- Upper half and side wall of the cage round two rotors of a folding quadcopter; it carries their motors.
- Datum: u outward from the craft's middle, y aft, z up from the cage's underside. Room: u 17.2 to 73, y -63.4 to 63.3, z 0 to 15.4.
- Motors hang at u 44.3, y -25 and 34.2, faces at z 12.9, each on three M1.4 screws on a 6.6 circle. Propellers: 47.2 across, blades near z 6.5.
- Each rotor lifts up to 0.52 N; torque 4.4 mN m.
- Hinge arms meet it at z 13.9, screws 1.4 at 21.6/-52.6, 19.2/-42.7, 19.2/50.6, 19.2/60.2.
- A lower guard, 1.5 thick, lies inside the wall. Screws 1.2 at 26.1/4.6, 62.6/4.6, 66.2/-55.1, 59.8/60.0 enter from below at z 1.8. A notch in the guard's root, 3.8 wide at y -0.2 and as deep as u 19.05, takes a tongue that locates it.
- Three 0.9 leads a motor run to the root and must never reach a rotor.
- Hands grip the cage; air must pass.
- 300,000 a year.

Air has to pass, yet the motors must not move. That asks for thin, stiff ribs, so the frame is glass-filled nylon, injection moulded, with slides for the windows in its three outer walls.

The grid is 1.4 thick with 1.1 ribs. The wall grows from 0.9 at its foot to about 1.05 at the grid through draft. Without bars, its windows would be 11.4 high and the grid's openings over 11 wide. Both would let a fingertip in, and the blades turn only 5 inside the rear wall's outer face and 7 below the grid's top. Behind the front windows they are 14 in, which a slim finger still reaches. So nothing in the frame opens wider than 5: a bar splits every window into openings of 4.9, and bars 1.0 wide and 0.9 high cross the whole grid every 5.92, with 4.9 between them. Specks under 1 mm² that they would leave beside the ribs are closed, as steel that small would break in the mould.

The bars add a little over 1 g, and those in the grid cover 17 % of its openings. Such a screen loses about 0.4 of the inflow's dynamic pressure, which in the hover is a quarter of the lift over the rotor's disc, so they cost roughly a tenth of the lift. That leaves 0.47 N of the 0.52; the craft, at about 128 g, hovers on 0.31 a rotor. The price is flight time.

The frame cannot shut the cage from below. The guard's openings are over 11 wide too, and the blades turn near 6.5 above its underside. Its designer is asked for openings no wider than 5 wherever a finger can reach the blades; until the guard has them, a finger can still get in from below.

Each motor sits under a 13 mm pad, dished from above so that the screw heads lie below the top. A 3.1 wide spar ties the pad to the root. It is hollow below, and pairs of ribs 0.8 apart grip the 0.9 leads there, so no slack hangs into the blades.

The guard's two screwed posts between the rotors are 2.6 at the root and about 2.4 at the tip, which leaves 0.7 round a 1.0 pilot hole. The two corner posts are webbed into the wall.

The part in CadQuery (millimetres):

```python
"""Left frame."""

import cadquery as cq
from math import atan2, cos, degrees, pi, radians, sin, tan

DRAFT, RIB_DRAFT = 0.6, 0.5
THIN = 0.9
GAP, LEAD_IN = 0.1, 0.3
SIDES = (1, -1)
CLEAR_D = 1.6
SPOT_D = 2.9
PILOT_DEPTH = 3.8
WIRE_D = 0.9  # the motors' leads, AWG 24
WING_H, WING_FRONT, WING_REAR, WING_TIP, WING_R = 15.3, -62.2, 63.0, 72.4, 15.5
ROOT_U, GUARD_ROOT_U, CHEEK_U = 17.4, 17.9, 19.8
GRID_Z, GUARD_T, RIM_W, RIB_W, RIB_R, CELL_R = 13.9, 1.5, 2.2, 1.1, 0.35, 0.5
ROTOR_U, ROTOR_Y = 44.3, (-25.0, 34.2)
MID_Y = sum(ROTOR_Y) / 2
PAD_D, PAD_Z, PAD_SEAT, DISH_D, DOME_D = 13.4, 12.9, 14.2, 10.8, 5.4
SPAR_W, SPAR_Z, CHANNEL_W = 3.1, 10.9, 1.2
LIP_Y, CLEAT_Y, CLEAT_L = (-37.0, 47.5), (-29.6, 39.2), 1.6
PINCH_GAP, PINCH_D, PINCH_U = WIRE_D - 0.1, 0.8, (25.0, 35.6)  # pairs of round ribs that grip a motor's leads, and their places along the spar
GROOVE_R = (3.4, DISH_D / 2 + 0.5)  # the leads' groove under a motor pad: where it runs out, and where it has its full depth
WINDOW_Z, WINDOW_BAR, WINDOW_R = (1.9, 13.3), (6.8, 8.4), 1.0
FRONT_WINDOWS = [(21.8, 34.0), (37.4, 51.0), (55.0, 63.6)]
REAR_WINDOWS = [(21.4, 35.0), (38.0, 55.8), (62.2, 66.0)]
SIDE_WINDOWS = [(-52.4, -32.4), (-30.0, -20.4), (-16.4, 2.7), (6.5, 25.6), (29.6, 38.6), (40.8, 54.2)]
POST_SCREWS = [(26.1, MID_Y), (62.6, MID_Y)]
CORNER_SCREWS = [(66.2, -55.1), (59.8, 60.0)]
CORNER_CENTRES = [(WING_TIP - WING_R, WING_FRONT + WING_R), (WING_TIP - WING_R, WING_REAR - WING_R)]
FIN_ANGLES = ((-56, -27), (32, 48))  # of the fins on the corner piers, about each corner's centre
REAR_WEB = [(50.6, 60.8), (64.2, 57.2), (64.2, WING_REAR), (50.6, WING_REAR)]
FRONT_WEB_U = 64.1
FRAME_WEB_Y = -53.8
REAR_ROUNDS = [(63.6, 57.4, 2.0), (64.8, 58.2, 1.7)]
FRAME_ROUNDS = REAR_ROUNDS + [(63.6, -58.2, 4.5)]
BRACKET_U = 19.2
FRONT_ARM_SCREWS, REAR_ARM_SCREWS = [(21.6, -52.6), (BRACKET_U, -42.7)], [(BRACKET_U, 50.6), (BRACKET_U, 60.2)]
GUARD_PILOT = 1.0
GUARD_PAD = 1.8
ARM_SEAT = 14.8
POST_D, STRUT_D, STRUT_PAD = 2.6, 1.8, 2.0  # the screwed posts at their roots, and the plain one between them
CLIP_Y, CLIP_W = -0.2, 3.8
BOTH_RIBS = [
    [(64.1, -60), (64.1, -17.7, 20), (24.0, 26.7, 22), (24.0, 62)],
    [(51.3, -61), (51.3, -23.0, 7), (26.1, MID_Y), (21.0, 10.2, 9), (19.8, 16)],
    [(38.8, -61), (38.8, -28)],
    [(70.9, -11), (70.2, -3.7, 9), (62.6, MID_Y), (37.6, 31.4, 6), (37.6, 62)],
    [(70.9, 9), (70.3, 14.6, 6), (50.6, 35.2, 5), (50.6, 62)],
    [(54.0, 31.6), (64.2, 40.3, 6), (64.2, 60)],
    [(42.0, -12.8), (52.5, -4.9)],
    [(46.2, 22.1), (35.8, 13.6)],
    [(62.6, MID_Y), (70.8, 12.0)],
    [(26.1, MID_Y), (20.0, -1.0)],
    [(64.1, -26.5), (70.8, -21.2)],
]
FRAME_RIBS = [
    [(27.0, -61), (27.0, -32.4, 4), (21.6, -27.0)],
    [(36.5, -25.0), (21.4, -9.2, 6), (20.0, -4)],
    [(51.3, -39.0), (64.1, -26.5)],
]
# Bars across the grid, 4.9 apart, that keep fingers from the blades; the first and the last end in the corner webs
BAR_W, BAR_PITCH = 1.0, (ROTOR_Y[1] - ROTOR_Y[0]) / 10
BAR_Y, BAR_START, BAR_ENDS = ROTOR_Y[0] - 5 * BAR_PITCH, 20.5, [64.4] + [71.0] * 18 + [64.4]
SPECK = 1.0  # the area below which an opening beside a bar is closed
MOTOR_PCD = 6.6


def path(points, close=False):
    """Lines through the points; a third number rounds that corner."""
    spots, ends, edges = [cq.Vector(*p[:2]) for p in points], [], []
    for k, (point, spot) in enumerate(zip(points, spots)):
        if len(point) == 2:
            ends.append((spot, spot, None))
            continue
        back, on = (spots[k - 1] - spot).normalized(), (spots[(k + 1) % len(spots)] - spot).normalized()
        leg = point[2] / tan(back.getAngle(on) / 2)
        ends.append((spot + back * leg, spot + on * leg, back * -1))
    for k, (start, end, way) in enumerate(ends):
        last = ends[k - 1][1]
        if (k or close) and (start - last).Length > 1e-6:
            edges.append(cq.Edge.makeLine(last, start))
        if way is not None:
            edges.append(cq.Edge.makeTangentArc(start, way, end))
    return cq.Wire.assembleEdges(edges)


def outline(points, radius=0):
    """A face inside the points; radius rounds the corners that have none of their own."""
    corners = [(*p, radius) if radius and len(p) == 2 else p for p in points]
    return cq.Face.makeFromWires(path(corners, close=True))


def panel(xs, ys, radius=0):
    (x0, x1), (y0, y1) = sorted(xs), sorted(ys)
    return outline([(x0, y0), (x1, y0), (x1, y1), (x0, y1)], radius)


def about(centre, size):
    return centre - size / 2, centre + size / 2


def patch(at, size, radius=0):
    return panel(about(at[0], size[0]), about(at[1], size[1]), radius)


def discs(spots, d):
    return [cq.Face.makeFromWires(cq.Wire.makeCircle(d / 2, cq.Vector(*spot), cq.Vector(0, 0, 1))) for spot in spots]


def stroke(points, width=RIB_W):
    """A rib of even width along the points."""
    if len(points) == 2:
        start, end = [cq.Vector(*p) for p in points]
        run, middle = end - start, (start + end) * 0.5
        slot = cq.Workplane("XY", origin=middle.toTuple()).slot2D(run.Length + width, width, degrees(atan2(run.y, run.x)))
        return cq.Face.makeFromWires(slot.val())
    return cq.Face.makeFromWires(path(points).offset2D(width / 2)[0])


def rise(faces, start, end, draft=0, plane="XY"):
    """Extrudes sketches that lie at start along the plane's normal to end, narrowing by the draft."""
    place, base, way = cq.Location(cq.Plane.named(plane)), cq.Location((0, 0, start)), cq.Vector(0, 0, end - start)
    return cq.Workplane("XY").newObject([cq.Solid.extrudeLinear(face.moved(base), way, draft).moved(place) for face in faces])


SIDE, END = "YZ", "XZ"  # sketches in (y, z) along x, and in (x, z) along -y


def wing_plan(root, inset=0):
    """The wing's outline, set in along its three outer sides, closed by the points of its root from the rear forward."""
    front, rear, tip, radius = WING_FRONT + inset, WING_REAR - inset, WING_TIP - inset, WING_R - inset
    return outline([(root[-1][0], front), (tip, front, radius), (tip, rear, radius), (root[0][0], rear), *root])


def cells(field, ribs, islands, rounds):
    """The openings that ribs and islands leave in a field, with round corners; rounds are those of a larger radius."""
    openings = field.cut(*[stroke(rib) for rib in ribs], *islands).clean().Faces()
    for x, y, radius in rounds:
        spot = cq.Vector(x, y)
        corner = min((v for f in openings for v in f.Vertices()), key=lambda v: (v.Center() - spot).Length)
        openings = [f.fillet2D(radius, [corner]) if corner in f.Vertices() else f for f in openings]
    roomy = [f for f in openings if f.Area() > 2.5]
    return [cq.Face.makeFromWires(wire) for f in roomy for inner in f.outerWire().offset2D(-CELL_R) for wire in inner.offset2D(CELL_R)]


def finger_bars(openings):
    """Straight bars across the grid's openings, and patches that close the specks they would leave beside the ribs."""
    bars = [panel((BAR_START, end), about(BAR_Y + k * BAR_PITCH, BAR_W)) for k, end in enumerate(BAR_ENDS)]
    gaps = [gap for opening in openings for gap in opening.cut(*bars).Faces()]
    specks = [f.BoundingBox() for f in gaps if f.Area() < SPECK]
    return bars + [panel((s.xmin - GAP, s.xmax + GAP), (s.ymin - GAP, s.ymax + GAP)) for s in specks]


def corner_webs(front_y):
    """The webs that fill a grid's two outer corners, over the posts."""
    return [panel((FRONT_WEB_U, WING_TIP), (WING_FRONT, front_y)), outline(REAR_WEB)]


def wall_rib(centre, angle, start, width, foot):
    """A round-nosed rib that runs from the radius start into the wall of a corner, and narrows from the grid to its foot."""
    sections = []
    for z in (GRID_Z, foot):
        inset = (GRID_Z - z) * tan(radians(RIB_DRAFT))
        half, nose, end = width / 2 - inset, start + inset, WING_R - THIN / 2 - inset
        section = path([(nose, -half, half - 0.01), (end, -half), (end, half), (nose, half, half - 0.01)], close=True)
        sections.append(section.moved(cq.Location((*centre, z), (0, 0, 1), angle)))
    return cq.Solid.makeLoft(sections, True)


def rotor_spots():
    return [(ROTOR_U, y) for y in ROTOR_Y]


def circle_of_three(centre, d):
    return [(centre[0] + d / 2 * cos(a), centre[1] + d / 2 * sin(a)) for a in (0, 2 * pi / 3, 4 * pi / 3)]


def cage_room():
    """The plan inside the frame's wall, at its lower edge."""
    return wing_plan([(ROOT_U - 5, 0)], THIN)


def make_left_frame():
    """Upper grid with the motor pads, and the windowed wall that hangs from its rim."""
    root = [(ROOT_U, -46.5), (CHEEK_U, -50.5)]
    spars = [patch(((ROOT_U + ROTOR_U) / 2, y), (ROTOR_U - ROOT_U, SPAR_W)) for y in ROTOR_Y]
    stiffeners = [panel(about((a[1] + b[0]) / 2, RIB_W), (y, y + way * RIM_W))
                  for windows, y, way in ((FRONT_WINDOWS, WING_FRONT + 0.3, 1), (REAR_WINDOWS[:2], WING_REAR - 0.3, -1)) for a, b in zip(windows, windows[1:])]
    stiffeners += [panel((WING_TIP - 0.3, WING_TIP - RIM_W), about(MID_Y + way * 23, RIB_W)) for way in SIDES]
    fins = [wall_rib(centre, angle, WING_R - RIM_W, THIN, GUARD_T) for centre, angles in zip(CORNER_CENTRES, FIN_ANGLES) for angle in angles]
    reaches = [cq.Vector(*spot) - cq.Vector(*centre) for spot, centre in zip(CORNER_SCREWS, CORNER_CENTRES)]
    corner_posts = [wall_rib(centre, degrees(atan2(reach.y, reach.x)), reach.Length - POST_D / 2, POST_D, GUARD_PAD) for centre, reach in zip(CORNER_CENTRES, reaches)]

    field = wing_plan([(20.9, -30), (22.0, -46), (24.0, -50)], RIM_W)
    islands = discs(rotor_spots(), PAD_D) + discs(POST_SCREWS, POST_D + 2 * GAP) + discs([(ROTOR_U, MID_Y)], STRUT_PAD) + corner_webs(FRAME_WEB_Y) + spars
    openings = cells(field, BOTH_RIBS + FRAME_RIBS, islands, FRAME_ROUNDS)
    grid = rise([wing_plan(root)], GRID_Z, WING_H).cut(rise(openings, GRID_Z, WING_H))
    rims = [e for wire in grid.faces(">Z").val().innerWires() for e in wire.Edges()]
    grid = grid.newObject(rims).chamfer(RIB_R)
    grid = grid.union(rise(finger_bars(openings), GRID_Z, GRID_Z + THIN))

    # Windows, each split by a bar that keeps fingers from the blades
    halves = ((WINDOW_Z[0], WINDOW_BAR[0]), (WINDOW_BAR[1], WINDOW_Z[1]))
    frame = (
        rise([wing_plan(root)], 0, GRID_Z)
        .cut(rise([cage_room()], 0, GRID_Z, DRAFT))
        .cut(rise([panel(us, zs, WINDOW_R) for us in FRONT_WINDOWS for zs in halves], -WING_FRONT + 1, -WING_FRONT - 6, plane=END))
        .cut(rise([panel(us, zs, WINDOW_R) for us in REAR_WINDOWS for zs in halves], -WING_REAR - 1, -WING_REAR + 6, plane=END))
        .cut(rise([panel(ys, zs, WINDOW_R) for ys in SIDE_WINDOWS for zs in halves], WING_TIP + 1, WING_TIP - 4, plane=SIDE))
        .union(grid)
    )

    # What the guard seats on: fins on the piers, slim posts between the rotors, and a post webbed into each corner
    frame = (
        frame.union(rise(stiffeners, GRID_Z, GUARD_T, RIB_DRAFT))
        .union(cq.Workplane("XY").newObject(fins + corner_posts))
        .union(rise(discs(POST_SCREWS, POST_D), GRID_Z, GUARD_PAD, RIB_DRAFT))
        .union(rise(discs([(ROTOR_U, MID_Y)], STRUT_D), GRID_Z, GUARD_T, DRAFT))
        .cut(rise(discs(POST_SCREWS + CORNER_SCREWS, GUARD_PILOT), GUARD_PAD, GUARD_PAD + PILOT_DEPTH))
    )

    # Root: corner return, lip along the lead channel, and the tongue that locates the guard
    frame = (
        frame.union(rise([panel((CHEEK_U, CHEEK_U + 1.2), (WING_FRONT + 0.3, WING_FRONT + 3.3))], GRID_Z, 0, DRAFT))
        .union(rise([panel((ROOT_U, ROOT_U + THIN), LIP_Y)], GRID_Z, GRID_Z - 2))
        .union(rise([panel((GUARD_ROOT_U, GUARD_ROOT_U + 1.2), about(CLIP_Y, CLIP_W))], GRID_Z, 0, DRAFT))
        .union(rise([patch((ROOT_U + 1.5 * THIN + CHANNEL_W, y), (THIN, CLEAT_L)) for y in CLEAT_Y], GRID_Z, GRID_Z - 2))  # cleats make a channel for the leads with the lip
    )

    # Motor spars with a channel for the leads, and dished pads
    walls = [panel((23.6 if way * (MID_Y - y) < 0 else ROOT_U + 0.5, ROTOR_U - PAD_D / 2 + 0.5), (y + way * CHANNEL_W / 2, y + way * SPAR_W / 2)) for y in ROTOR_Y for way in SIDES]
    frame = frame.union(rise(walls, GRID_Z, SPAR_Z)).union(rise(discs(rotor_spots(), PAD_D - 0.4), GRID_Z, PAD_Z))
    groove = outline([(ROTOR_U - PAD_D / 2, PAD_Z), (ROTOR_U - GROOVE_R[0], PAD_Z), (ROTOR_U - GROOVE_R[1], GRID_Z), (ROTOR_U - PAD_D / 2, GRID_Z)])
    for y in ROTOR_Y:
        frame = frame.cut(rise([groove], *about(-y, CHANNEL_W), plane=END))  # lets the leads pass high over the bell's rim
    pinch = (PINCH_GAP + PINCH_D) / 2
    in_spars = [(u, y + way * pinch) for u in PINCH_U for y in ROTOR_Y for way in SIDES]
    at_cleats = [(ROOT_U + THIN + CHANNEL_W / 2 + way * pinch, y) for y in CLEAT_Y for way in SIDES]
    for ribs, mouth in ((in_spars, SPAR_Z), (at_cleats, GRID_Z - 2)):
        frame = frame.union(rise(discs(ribs, PINCH_D), GRID_Z, mouth + LEAD_IN))
        frame = frame.union(rise(discs(ribs, PINCH_D), mouth + LEAD_IN, mouth, 45))
    motor_screws = [spot for centre in rotor_spots() for spot in circle_of_three(centre, MOTOR_PCD)]
    return (
        frame.cut(rise(discs(rotor_spots(), DISH_D), WING_H, PAD_SEAT, 30))
        .union(rise(discs(rotor_spots(), DOME_D + 1), PAD_SEAT, WING_H - 0.3, 32))
        .cut(rise(discs(motor_screws, SPOT_D), WING_H, PAD_SEAT))
        .cut(rise(discs(FRONT_ARM_SCREWS + REAR_ARM_SCREWS, SPOT_D - 0.2), WING_H, ARM_SEAT))
        .cut(rise(discs(motor_screws + FRONT_ARM_SCREWS + REAR_ARM_SCREWS, CLEAR_D), WING_H, PAD_Z))
    )


result = make_left_frame()
```
